Design the cover that closes the cable side of a robot's upper arm in a packing hall, where it is wiped daily; 1,500 are needed a year. It sits over a 1 mm compressed seal on a flat face bounded by radii of 78 mm about (435, 0) and 40 mm about (243, −27), measured from the shoulder axis, with M4 threads at (502, −9), (503, 11), (406, 62), (296, 23), (217, −45), (363, −65) and (431, −69). Cable plugs rise 20 mm above that face near x = 290, a hose clip's post bears on the casting at the first thread through a steel sleeve 7 mm across, and users screw a light clamp to the cover at (343, 28) and (315, 19).

At 1,500 a year a mould is worth making, and a domed shell is easy to wipe. I use flame-retardant PC-ABS, as live plugs lie beneath, with a 3 mm wall. The dome rises 34 mm, which clears the plugs, and slopes all round so that it leaves the mould.

Six screws sit in wells with 3 mm floors. Under each a foot 1 mm high rests on the casting, so tightening can't crush the seal or bend the rim. The seventh place has a 7.2 mm hole for the steel sleeve, which keeps the clip's load off the plastic.

The clamp gets a raised pad. Its two 4 mm holes are blind, each in a boss inside with 2.4 mm of wall and floor, so they don't open a way to the plugs. The outline stays 0.5 mm inside the casting's edge, which hides small errors of the casting.

CAD program (build123d, mm):

```python
"""Near arm cover."""

import math
from bisect import bisect
from collections import namedtuple
from functools import cache
from itertools import accumulate
from build123d import *

def tan(angle):
    return math.tan(math.radians(angle))


def polar(r, angle, about=(0, 0)):
    return about[0] + r * math.cos(math.radians(angle)), about[1] + r * math.sin(math.radians(angle))


ARM_LENGTH = 435
COVER_WALL = 3
GASKET = 1
CLEAR = {3: 3.4, 4: 4.5, 5: 5.5, 6: 6.6, 8: 9, 10: 11}
HEAD = {3: (5.5, 2.5), 4: (7, 3), 5: (8.5, 4), 6: (10, 5), 8: (13, 6)}  # ISO 4762: head, key
WASHER = {4: (4.3, 9, 0.8), 5: (5.3, 10, 1), 6: (6.4, 12, 1.6), 8: (8.4, 16, 1.6)}  # ISO 7089
NEAR = Plane.XY
Bolts = namedtuple("Bolts", "m at")
PAD_HOLE, PAD_BOSS_WALL = 4, 2.4  # the holes for a user's clamp are blind: inside the cover a boss keeps this wall round and under each
LAND = [(ARM_LENGTH, 0, 78), (243, -27, 40)]
ARM_COVER_HEIGHT, ARM_CROWN, ARM_PAD = 34, [(440, -8), (268, -29)], [(343, 28), (315, 19)]
ARM_SCREWS = [(502, -9), (503, 11), (406, 62), (296, 23), (217, -45), (363, -65), (431, -69)]
TUNNEL_FLARE = 14


def tangents(circles):
    """For circles (x, y, r) listed anticlockwise: each circle, the next, the way their tangent faces and the arc before it."""
    circles = [(Vector(x, y), r) for x, y, r in circles]
    pairs = list(zip(circles, circles[1:] + circles[:1]))
    turns = [math.degrees(math.atan2((b - a).Y, (b - a).X) - math.acos((ra - rb) / (b - a).length)) for (a, ra), (b, rb) in pairs]
    return [(*this, *following, turns[k], (turns[k] - turns[k - 1]) % 360) for k, (this, following) in enumerate(pairs)]


def hull(circles, grow=0):
    """The face that a band round the circles encloses."""
    edges = []
    for a, ra, b, rb, turn, sweep in tangents(circles):
        edges.append(Edge.make_three_point_arc(*(a + polar(ra + grow, turn - sweep * f) for f in (1, 0.5, 0))))
        edges.append(Edge.make_line(a + polar(ra + grow, turn), b + polar(rb + grow, turn)))
    return Face(Wire(edges))


def stepped(circles, levels):
    """The solid through a hull's levels (z, grow): planes and cones."""
    faces = [Pos(0, 0, z) * hull(circles, grow) for z, grow in (levels[0], levels[-1])]
    for a, ra, b, rb, turn, sweep in tangents(circles):
        for band in zip(levels, levels[1:]):
            start, end, across = ([c + polar(r + grow, t) + Vector(0, 0, z) for z, grow in band] for c, r, t in ((a, ra, turn - sweep), (a, ra, turn), (b, rb, turn)))
            faces += [Face.revolve(Edge.make_line(*start), sweep, Axis(a, (0, 0, 1))), polygon(end + across[::-1])]
    return Solid(Shell(faces))


def prism(circles, z0, z1, side=NEAR, grow=0, taper=0, mode=Mode.ADD):
    """Extrudes a hull from z0 to z1 on a side."""
    add(side * stepped(circles, [(z0, grow), (z1, grow - abs(z1 - z0) * tan(taper))]), mode=mode)


def polygon(points):
    return Face(Wire.make_polygon([Vector(*p) for p in points]))


def spun(profile):
    """The solid that a profile of (radius, z) sweeps about Z."""
    return Solid.revolve(polygon([(r, 0, z) for r, z in profile]), 360, Axis.Z)


def turned(profile, side=NEAR, at=((0, 0),), mode=Mode.ADD):
    """Revolves a profile of (radius, z) at each point of a side."""
    solid = spun(profile)
    add([side * Pos(*p) * solid for p in at], mode=mode)


def rod(d, z0, z1, side=NEAR, at=((0, 0),), taper=0, mode=Mode.ADD):
    turned([(0, z0), (d / 2, z0), (d / 2 - abs(z1 - z0) * tan(taper), z1), (0, z1)], side, at, mode)


def bored(d, z0, z1, side=NEAR, at=((0, 0),)):
    rod(d, z0, z1, side, at, mode=Mode.SUBTRACT)


def crowned(face, spine, height, n=2.4, width=0.2):
    """A dome on a face. Its small flat crown runs along the spine."""
    rim, (a, b) = [face.outer_wire().position_at(k / 32) for k in range(32)], (Vector(*p) for p in spine)
    along = (b - a).normalized()
    across, reach = Vector(-along.Y, along.X), [p.dot(along) for p in rim]
    crown = [a + (b - a) * ((s - min(reach)) / (max(reach) - min(reach))) + across * ((p - a).dot(across) * width) for p, s in zip(rim, reach)]
    curve = [Vector(*(v ** (2 / n) for v in polar(1, k / 5))) for k in range(411)]
    run, wires = [0, *accumulate((q - p).length for p, q in zip(curve, curve[1:]))], []
    for k in range(8):
        spot = curve[bisect(run, run[-1] * k / 7 + 1e-9) - 1]
        rise = spot.Y / curve[-1].Y
        keep = (spot.X - curve[-1].X) / (1 - curve[-1].X) * (1 - 0.05 * rise)
        points = [c + (p - c) * keep + Vector(0, 0, height * rise) for p, c in zip(rim, crown)]
        wires.append(Wire([Edge.make_spline(points, periodic=True, parameters=list(range(len(rim) + 1)))]))
    return Solid.make_loft(wires)


def pad_holes(top, floor, at, inside):
    """Cuts the holes of a clamp's pad from a cover's outside, or their bosses from the room under it."""
    if inside:
        rod(PAD_HOLE + 2 * PAD_BOSS_WALL, top, floor - PAD_BOSS_WALL, at=at, taper=2, mode=Mode.SUBTRACT)
    else:
        rod(PAD_HOLE, top, floor, at=at, taper=2, mode=Mode.SUBTRACT)


def arm_cover_body(wall=0):
    with BuildPart() as body:
        add(crowned(hull(LAND, -wall - 0.5), ARM_CROWN, ARM_COVER_HEIGHT - wall, 2.1))
        if not wall:
            prism([(x, y, 6) for x, y in ARM_PAD], 12, 28, taper=3)  # pad for a user's clamp
        pad_holes(29, 23, ARM_PAD, inside=wall > 0)
    return body.part


def slot(a, b, width):
    return [(*a, width / 2), (*b, width / 2)]


LIMITER = {4: (4.3, 7, GASKET + COVER_WALL), 5: (5.3, 8, GASKET + COVER_WALL)}  # steel sleeves, so that a clip's post bears on the casting
ARM_BOLTS = Bolts(4, ARM_SCREWS[:1])


def moulding(body, screws, m, wall=COVER_WALL, scallop=0, sleeved=None, tunnel=None):
    """A cover's outside and the room under it. Each screw has a well, and a foot or a sleeve that limits the gasket's squeeze; scallop opens the wells sideways."""
    r = HEAD[m][0] / 2 + 0.6

    def wells(grow, z):
        if scallop:
            for x, y in screws:
                prism(slot((x, y), (x, y + math.copysign(scallop, y)), 2 * (r + grow)), z, 70, taper=-1, mode=Mode.SUBTRACT)
        else:
            rod(2 * (r + grow), z, 70, at=screws, taper=-1, mode=Mode.SUBTRACT)
        if sleeved:
            rod(WASHER[sleeved.m][1] + 0.6 + 2 * grow, z, 70, at=sleeved.at, taper=-1, mode=Mode.SUBTRACT)
        if tunnel:
            rod(tunnel[0] + 2 * grow, -1, 70, at=[tunnel[1]], taper=-TUNNEL_FLARE, mode=Mode.SUBTRACT)

    with BuildPart() as outside:
        add(body(0))
        wells(0, COVER_WALL)
        rod(HEAD[m][0], 0, -GASKET, at=screws, taper=2)
        bored(CLEAR[m], -GASKET - 1, COVER_WALL + 1, at=screws)
        if sleeved:
            bored(LIMITER[sleeved.m][1] + 0.2, -1, COVER_WALL + 1, at=sleeved.at)
    with BuildPart() as room:
        add(body(wall))
        wells(2.4, -1)
    return outside.part, room.part


def shell(outside, room):
    with BuildPart() as piece:
        add(outside)
        add(room, mode=Mode.SUBTRACT)
    return piece.part


@cache
def arm_cover_moulding():
    return moulding(arm_cover_body, ARM_SCREWS[1:], 4, sleeved=ARM_BOLTS)


@cache
def make_near_arm_cover():
    return shell(*arm_cover_moulding())


result = make_near_arm_cover()
```
